This is the rear wall of a travelling nest that catches a 6.5 mm thick cassette, which a spring holds against it with 2 N; 300 a year, in plastic dust. On the wall's plane, x right and z up, the nest's floor falls leftward at 45° through the origin, its block ends at z = −62 and takes M3 screws at (−4, −21) and (−20, −46), and a rail carriage lies right of x = 5 between z = −59.5 and −32.5. The wall carries a gear motor with an 8 mm pilot at (−51.6, −30.4) and ears 16 mm either way along the slope, a 3 mm stop pin at (−54.7, −20.1) and an M5 x 0.5 sensor at (−28.6, −24.4). Behind it by 12.4 mm, a belt pulling up to 50 N clamps at x = −1 and 13, z = −72, a cable clamp at x = −22 and −7, and a home switch has its 5 mm gap at z = −19, x = 5 to 14.

Everything hangs on one plane, so one 2 mm sheet of stainless 304 replaces a wall and three brackets. It is laser-cut and folded, and bare stainless gives the cassette a face without paint to wear.

The top 10 mm of the wall leans outward by 20° and widens the mouth by 3.4 mm for the falling cassette. Below the nest a tab 41.5 mm wide folds to the rear and takes both belt and cable clamp. At 50 N, acting 26.5 mm below the lower screw, the sheet above it, 29.7 mm wide at its narrowest, between the corners at x = −25 and 4.7, sees at most 50 × 26.5/(29.7 × 2²/6) = 67 MPa, a third of the 205 MPa at which 304 yields.

A second tab, 6 mm wide, is the home flag: 2 mm of sheet in the 5 mm gap. Between the two tabs the outline steps back to x = 4.7, clear of the rail carriage.

The motor's pilot hole is 8.2 mm. The stop pin's hole is reamed to 2.98 for a press fit, and the sensor has its own thread.

The part in FreeCAD (millimetres):

```python
"""Rear cheek. Carries the motor of the clamp that holds the cassette, the nest's sensor, the home flag, and a tab for the belt and the leads."""

import math
import FreeCAD as App
import Part
from FreeCAD import Vector

UP = Vector(0, 0, 1)
BACK = Vector(0, 1, 0)
CLEAR = {3: 3.4, 4: 4.5, 5: 5.5}  # ISO 273 clearance holes
PRESS = {d: round(d - 0.02, 2) for d in (3, 4, 8)}  # reamers for bought pins, shafts and bushes
bracket_t = 2
plate_t = 5
gear_motor_ears = 32
gear_motor_pilot = 8
pulley_r = 6.11
belt_t = 0.8
belt_back = pulley_r + belt_t
belt_off = 17  # from the motor's face to the middle of its belt
clamp_holes = 14
MGN12 = dict(w=12, h=8, length=200, pitch=25, block_w=27, block_l=35, top=13, holes=(15, 20), deep=3.5, sink=4.5)
axis_y = 235
upright_x = 205
upright_back = upright_x + plate_t
nest_at = (187, axis_y, 192)
nest_w = 29.3
nest_foot = 62
flare_x, flare_z, flare_l, flare_angle = -28, -11.7, 10, 20
nest_side = upright_x - MGN12["top"] - nest_at[0]
traverse_axis_z = 113
traverse_belt_x = upright_back - belt_off
down_nest = lambda along, above: (-(along + above) * math.sqrt(0.5), (above - along) * math.sqrt(0.5))
clamp_pivot = (58, 15)
clamp_open = 48
clamp_back = 1
stop_pin_x = 10.5
nest_sensor = (37.5, 3)
lead_x = 172.5
lead_clamp_holes = 15
nest_screws, tab_y, traverse_flag_z = [(-4, -21), (-20, -46)], 27, 173


def polar(radius, turn, centre=(0, 0)):
    return centre[0] + radius * math.cos(math.radians(turn)), centre[1] + radius * math.sin(math.radians(turn))


def on_y(y, points):
    return [(x, y, z) for x, z in points]


def outline(points):
    """A polygon; a third number rounds that corner."""
    corners = [Vector(p[0], p[1], 0) for p in points]
    pieces = []
    for i, corner in enumerate(corners):
        if len(points[i]) < 3:
            pieces.append([corner])
            continue
        radius = points[i][2]
        before = (corners[i - 1] - corner).normalize()
        after = (corners[(i + 1) % len(corners)] - corner).normalize()
        half = before.getAngle(after) / 2
        length = radius / math.tan(half)
        middle = (before + after).normalize() * (radius / math.sin(half) - radius)
        pieces.append([corner + before * length, corner + middle, corner + after * length])
    edges = []
    for piece, following in zip(pieces, [*pieces[1:], pieces[0]]):
        if len(piece) == 3:
            edges.append(Part.Arc(*piece).toShape())
        edges.append(Part.LineSegment(piece[-1], following[0]).toShape())
    return Part.Face(Part.Wire(edges))


def bent(points, t):
    """The section of a sheet along its middle line, with inside radii of one thickness."""
    points = [Vector(x, y, 0) for x, y in points]
    ways = [(b - a).normalize() for a, b in zip(points, points[1:])]
    sides = {1: [], -1: []}
    for point, before, after in zip(points, [ways[0], *ways], [*ways, ways[-1]]):
        mitre = Vector(-before.y - after.y, before.x + after.x, 0) * (1 / (1 + before.dot(after)))
        turn = before.cross(after).z
        for side, row in sides.items():
            corner = point + mitre * (side * t / 2)
            row.append((corner.x, corner.y, t + t * (turn * side < 0)) if abs(turn) > 1e-6 else (corner.x, corner.y))
    return sides[1] + sides[-1][::-1]


def along_x(section, start, end):
    face = outline(section)
    face.Placement = App.Placement(Vector(start, 0, 0), App.Rotation(Vector(1, 1, 1), 120))
    return face.extrude(Vector(end - start, 0, 0))


def along_y(section, start, end):
    face = outline(section)
    face.Placement = App.Placement(Vector(0, start, 0), App.Rotation(Vector(1, 0, 0), 90))
    return face.extrude(Vector(0, end - start, 0))


def both(size, middle=0):
    return middle - size / 2, middle + size / 2


def holes(d, points, way, depth):
    return [Part.makeCylinder(d / 2, depth, Vector(*p), way) for p in points]


clamp_axis = down_nest(*clamp_pivot)
clamp_ears = [down_nest(along, clamp_pivot[1]) for along in both(gear_motor_ears, clamp_pivot[0])]
cheek_top = flare_z - 1
cheek_head = [(nest_side, cheek_top), (-58, cheek_top, 4), (-71, -40, 5), (-64, -49, 4), (-45, -49, 4)]
tab_z = traverse_axis_z + belt_back - nest_at[2]
tab_screws = [(x, tab_y) for x in both(clamp_holes, traverse_belt_x - nest_at[0])]
tab_lead_screws = [(x, tab_y) for x in both(lead_clamp_holes, lead_x - nest_at[0])]
on_clamp = lambda x, z, turn=0: polar(math.hypot(x, z), math.degrees(math.atan2(z, x)) + 45 + turn, clamp_axis)
stop_pin = on_clamp(stop_pin_x, clamp_back + 1.5, clamp_open)  # the clamp finds its home against this


def flare(side):
    """The top of a cheek is bent outward, and leads the falling cassette in."""
    middle = side * bracket_t / 2
    return along_x(bent([(middle, cheek_top - 2), (middle, flare_z), polar(flare_l, 90 - side * flare_angle, (middle, flare_z))], bracket_t), flare_x, nest_side)


tab, flag, flag_z, reach = (-25, 16.5), (7, 13), traverse_flag_z - nest_at[2], tab_y - nest_w / 2
cheek = along_y([*cheek_head, (-32, -nest_foot), (tab[0], -nest_foot), (tab[0], tab_z + 5), (tab[1], tab_z + 5), (tab[1], -nest_foot + 1), (nest_side - 0.3, -nest_foot + 1),
                 (nest_side - 0.3, -30), (flag[1], -30), (flag[1], flag_z - 4), (nest_side, flag_z - 4)], 0, bracket_t)
cheek = cheek.multiFuse([
    flare(1),
    along_x(bent([(1, tab_z + 6), (1, tab_z + 1), (reach + 7, tab_z + 1)], bracket_t), *tab),
    along_x(bent([(1, flag_z - 5), (1, flag_z), (reach + 5, flag_z)], bracket_t), *flag),
]).removeSplitter()
cheek = cheek.cut([
    *holes(CLEAR[3], on_y(0, nest_screws), BACK, bracket_t),
    *holes(gear_motor_pilot + 0.2, on_y(0, [clamp_axis]), BACK, bracket_t),
    *holes(CLEAR[3], on_y(0, clamp_ears), BACK, bracket_t),
    *holes(PRESS[3], on_y(0, [stop_pin]), BACK, bracket_t),
    *holes(5, on_y(0, [down_nest(*nest_sensor)]), BACK, bracket_t),
    *holes(CLEAR[3], [(x, reach, tab_z) for x, _ in tab_screws], UP, bracket_t),
    *holes(3, [(x, reach, tab_z) for x, _ in tab_lead_screws], UP, bracket_t),
])

result = cheek
Part.show(result)
```
